The rail forms the top of a damper box behind an air register's face, ties the box's two end plates together, and is the stop on which the top blade shuts. Depths are from the front of the face, heights from its centre.

- Face: back surface at depth 0.6 mm, free for welding from height 45 to 65 mm.
- End plates: 1.2 mm thick, inner faces 186 mm apart. Each has a slot 16.1 x 1.2 mm, centred at depth 13.5 and height 45.2 mm, to hold the rail by.
- Top blade: axle at depth 24, height 28.5 mm. Shut, its upper edge is at height 37 mm and its rear surface at depth 25.8 mm; it opens forwards.
- A hard thumb can press that edge back with about 155 N.
- Duct ceiling at height 50.8 mm, possibly 1.5 mm lower.
- Occasional condensation. 300,000 a year.

One bent strip can do all three jobs, so the rail is a Z section in 0.6 mm DC01 from a progressive die. The front flange lies on the face and is 14 mm wide, enough for spot welds. The wall runs back at height 45.5 mm, 5.3 mm under the duct's ceiling.

The rear flange hangs down 10 mm, to height 35.5 mm, so the blade's edge laps it by 1.5 mm. Its front surface is 0.1 mm behind the shut blade. With 155 N spread along it there, 8.2 mm from the wall, the flange bends at about 115 MPa, which mild steel stands.

A lug 16 mm wide at each end goes through the plate's slot with 0.1 mm of play across its width and 0.6 mm in height, and is folded down against the outside. The rail's own ends then set the distance between the plates, and no fastener is needed. Inside bend radii are one thickness on the section. The rail is painted with the finished register.

The model, in CadQuery:

```python
"""Upper rail. x runs along it from its middle, y is the depth from the face's front, and z = 0 is the wall's top, at height 45.5 mm."""

from math import pi
import cadquery as cq

FACE_T = 0.6
BLADE_T = 0.5
SHORT_V, LAP_GAP = 1.55, 0.1
AXLE_Y = 24
BOX_X = 93
RAIL_T, RAIL_R, FOOT = 0.6, 0.6, 14
UPPER_SEAT = 10
LUG_Y = 5.5
LUG_L = 5
LUG_R = 0.3
UPPER_LUG = 16
PLATE_T = 1.2
CORNER_R = 1
UPPER_RAIL = (AXLE_Y + SHORT_V + BLADE_T / 2 + LAP_GAP + RAIL_T, UPPER_SEAT, UPPER_LUG)


def make_rail(depth, seat, lug_w):
    """A Z section: foot on the face, wall, and a seat for the blade; a lug at each end holds a plate."""
    near = cq.selectors.NearestToPointSelector
    mid = RAIL_T / 2

    rail = (
        cq.Workplane("YZ")
        .polyline([
            (FACE_T, FOOT),
            (FACE_T, -RAIL_T),
            (depth - RAIL_T, -RAIL_T),
            (depth - RAIL_T, -seat),
            (depth, -seat),
            (depth, 0),
            (FACE_T + RAIL_T, 0),
            (FACE_T + RAIL_T, FOOT),
        ])
        .close()
        .extrude(BOX_X, both=True)
    )
    # inside, then outside of the two bends
    rail = rail.edges(
        near((0, FACE_T + RAIL_T, 0)) + near((0, depth - RAIL_T, -RAIL_T))
    ).fillet(RAIL_R)
    rail = rail.edges(
        near((0, FACE_T, -RAIL_T)) + near((0, depth, 0))
    ).fillet(RAIL_R + RAIL_T)

    fold_l = LUG_L - PLATE_T - mid + (2 - pi / 2) * (LUG_R + mid)
    inner_x = BOX_X + PLATE_T
    outer_x = inner_x + RAIL_T
    tip_z = -mid - fold_l
    lug_mid = LUG_Y + lug_w / 2
    lug = (
        cq.Workplane("XZ", origin=(0, LUG_Y, 0))
        .polyline([
            (BOX_X, 0),
            (outer_x, 0),
            (outer_x, tip_z),
            (inner_x, tip_z),
            (inner_x, -RAIL_T),
            (BOX_X, -RAIL_T),
        ])
        .close()
        .extrude(-lug_w)
    )
    lug = lug.edges(near((inner_x, lug_mid, -RAIL_T))).fillet(LUG_R)
    lug = lug.edges(near((outer_x, lug_mid, 0))).fillet(LUG_R + RAIL_T)
    lug = lug.faces("<Z").edges("|X").fillet(CORNER_R)

    return rail.union(lug).union(lug.mirror("YZ"))


result = make_rail(*UPPER_RAIL)
```
